Needed: 1,000 a year of the plate that closes the far end of a linear module and holds one end of its roof. Measured from the underside and the centre line, the base's end face is 110 mm wide and 39 mm high, with its lower corners bevelled up to 5 mm. It has M4 threads at ±49.5 mm, 12 mm high, and 3 mm dowels at ±51.7 mm, 32 mm high, which stand out 4 mm. The roof above is 90 mm wide and 55 mm high at its crown. It starts 2 mm from the plate and has 2.8 mm bores, 9 mm deep, at ±34 mm, 48.7 mm high. The screw's bearing is held elsewhere, so the plate carries only the roof's end.

The load is small, but the plate must place the roof in line with the base, so hole positions matter more than strength. I mill it from 6061-T6 plate, with outline and locating holes in one set-up, and anodise it.

It is 8 mm thick. That sinks the M4 heads in 4.4 mm counterbores and leaves 3.6 mm of metal beneath them. The outline follows the base's side walls from 5 mm, where the bevel ends, up to 39 mm, and the roof's contour above. The inner corners between them have a 2.6 mm radius, so a 5 mm cutter can run round them.

The dowel holes are 3.02 mm and 5.5 mm deep. One is lengthened by 0.8 mm sideways, so a small error in dowel spacing can't jam the plate. Two holes of 2.48 mm hold pressed-in 2.5 mm pins for the roof. The roof slides onto them, so it needs no screws at this end.

The model, in CadQuery:

```python
"""End plate."""

import cadquery as cq

END_T = 8
MOUTH = 0.6  # by which a chamfer widens a small hole
PRESS, SLIP, SLOT_PLAY = 0.02, 0.02, 0.8  # dowel holes: under size, over size, and the free length of a slot
CLEAR = {3: 3.4, 4: 4.5, 5: 5.5}  # ISO 273 medium clearance holes
CBORE = {3: 6, 4: 8, 5: 9}  # counterbores for ISO 4762 heads
BASE_W = 110
BASE_H = 39
SHOULDER_R = 2.5
SOLE_H = 5  # the sole is bevelled at 45 degrees up to the side walls
CORNER_SCREW = (49.5, 12)
END_DOWEL = (51.7, 32)
DOWEL_D = 3
DOWEL_OUT = 5.5
COVER_HALF = 45
COVER_TOP = 55
COVER_EAVE = 49.8
COVER_R = 3
PANEL_HALF, PANEL_CROWN, PANEL_STEP, PANEL_RAMP, SLOPE_CROWN = 24, 0.7, 0.6, 0.8, 0.5
PORT = (34, 48.7)
PORT_D = 2.5
COVER_PIN_IN = 5
INNER_R, FOOT_R = 2.6, 1.5
END_CBORE = 4.4
SIDES = (-1, 1)


def pair(y, z):
    return [(side * y, z) for side in SIDES]


def hole(d, depth, mouth, cone):
    """A hole from x = 0 towards -x. mouth: the diameter of its 90 degree chamfer; cone: the diameter of the drill whose point ends it."""
    return (
        cq.Workplane("XY")
        .polyline([(0, 0), (0, mouth / 2), ((d - mouth) / 2, d / 2), (-depth, d / 2), (-depth - 0.18 * cone, 0)])
        .close()
        .revolve(360, (0, 0, 0), (1, 0, 0))
    )


def pressed_hole(d, depth):
    return hole(d - PRESS, depth + 0.5, d + MOUTH, d)


def dowel_slot(d, depth):
    """Frees the second dowel of a pair along y."""
    return cq.Workplane("YZ").slot2D(SLOT_PLAY + d + SLIP, d + SLIP).extrude(-depth)


def round_corners(body, y, z, radius):
    """Rounds the edges across the plate at (y, z) and (-y, z)."""
    return (
        body.edges("|X")
        .filter(lambda e: abs(abs(e.Center().y) - y) < 0.01 and abs(e.Center().z - z) < 0.01)
        .fillet(radius)
    )


def end_plate_blank():
    """The base's walls below, the cover's contour above."""
    crease = (PANEL_HALF, COVER_TOP - PANEL_CROWN)
    foot = (PANEL_HALF + PANEL_RAMP, COVER_TOP - PANEL_CROWN - PANEL_STEP)
    body = (
        cq.Workplane("YZ")
        .moveTo(-BASE_W / 2, SOLE_H)
        .lineTo(BASE_W / 2, SOLE_H)
        .lineTo(BASE_W / 2, BASE_H)
        .lineTo(COVER_HALF, BASE_H)
        .lineTo(COVER_HALF, COVER_EAVE)
        .sagittaArc(foot, -SLOPE_CROWN)
        .lineTo(*crease)
        .threePointArc((0, COVER_TOP), (-crease[0], crease[1]))
        .lineTo(-foot[0], foot[1])
        .sagittaArc((-COVER_HALF, COVER_EAVE), -SLOPE_CROWN)
        .lineTo(-COVER_HALF, BASE_H)
        .lineTo(-BASE_W / 2, BASE_H)
        .close()
        .extrude(END_T)
    )
    body = round_corners(body, BASE_W / 2, SOLE_H, FOOT_R)
    body = round_corners(body, BASE_W / 2, BASE_H, SHOULDER_R)
    body = round_corners(body, COVER_HALF, COVER_EAVE, COVER_R)
    return round_corners(body, COVER_HALF, BASE_H, INNER_R)


plate = (
    end_plate_blank()
    .copyWorkplane(cq.Workplane("ZY"))
    .pushPoints([(z, y) for y, z in pair(*CORNER_SCREW)])
    .cboreHole(CLEAR[4], CBORE[4], END_CBORE)
)
for y, z in pair(*END_DOWEL):
    plate = plate.cut(hole(DOWEL_D + SLIP, DOWEL_OUT, DOWEL_D + MOUTH, DOWEL_D).translate((END_T, y, z)))
plate = plate.cut(dowel_slot(DOWEL_D, DOWEL_OUT).translate((END_T, *END_DOWEL)))
for y, z in pair(*PORT):
    plate = plate.cut(pressed_hole(PORT_D, COVER_PIN_IN).translate((END_T, y, z)))

result = plate
```
